When a pool robot stops, the dirt in its basket must not fall back out through the inlet. Design the non-return piece for the inlet's throat.

The throat's top is level. Its opening is 166 mm wide and 27 long with 3 mm corners, and the rim round it is about 3.5 wide at the sides and rear. Along the front a clamping bar, 168 x 7.6, is screwed down on three spigots, each 5 mm across and 1.25 high. They stand 4.5 ahead of the opening's front edge, one in the middle and one 62 to each side.

Water comes up at 0.9 m/s on the strongest setting and 0.56 m/s on the weakest, and it must open the way on both. With no flow the piece has to close by itself, under water. Chlorine, sand and leaves pass it. 30,000 a year.

A hinged plate would have a joint for sand to jam, so I use one sheet that bends: silicone, 1.5 thick, which chlorine leaves soft and which is slightly heavier than water. It is 173.7 x 40 and overlaps the opening by 3.85 at the sides and rear.

The weakest flow must still open it. To bend 31 mm of free length evenly by 60° takes about 4 N mm, with a stiffness of 2.5 MPa. But the water's moment is full only at the bar and fades to nothing at the free edge, so at the bar it must be three times that, about 12 N mm. At 0.56 m/s the water's pressure is 157 Pa, or 0.7 N on the opening, and at half the length that makes about 10 N mm. The strongest flow gives nearly three times as much, and bends the sheet well past 60°. The weakest bends it by nearly 50°, which lifts the free edge by some 18 mm, two thirds of the opening's length, so the way is open on both.

Three 5 mm holes, 4.6 from the front edge, fit the spigots. The bar stops at 1.25, so the sheet is squeezed by 0.25 and can't creep out. The outline is flat with 2 mm corners, so a steel-rule die cuts it from sheet in one stroke, holes included.

CAD program (build123d, mm):

```python
"""Flap. Its underside lies on the throat's top, at z = 0; y runs to the rear, and the opening's front edge is at y = 28."""

from build123d import *

THIN = 2.5
LAP = 0.25
INLET_HALF = 82
INLET_REAR = 54
COLLAR = 2.2
FLAP_THICK = 1.5
FLAP_PEGS = (-62, 0, 62)
PEG_Y = 23.5
FLAP_HOLE = 5


def shape(points, radius=0):
    """A flat face from its corners."""
    face = Face(Wire.make_polygon(points))
    return face.fillet_2d(radius, face.vertices()) if radius else face


def panel(x0, x1, y0, y1, radius=0):
    return shape([(x0, y0), (x1, y0), (x1, y1), (x0, y1)], radius)


THROAT = COLLAR + LAP - 0.1  # how much wider than the inlet the throat is

front, rear, half = PEG_Y - 4.6, INLET_REAR + THROAT + THIN, INLET_HALF + THROAT + THIN
with BuildPart() as flap:
    with BuildSketch():
        add(panel(-half, half, front, rear, 2))
        with Locations(*[(x, PEG_Y) for x in FLAP_PEGS]):
            Circle(FLAP_HOLE / 2, mode=Mode.SUBTRACT)
    extrude(amount=FLAP_THICK)

result = flap.part
```
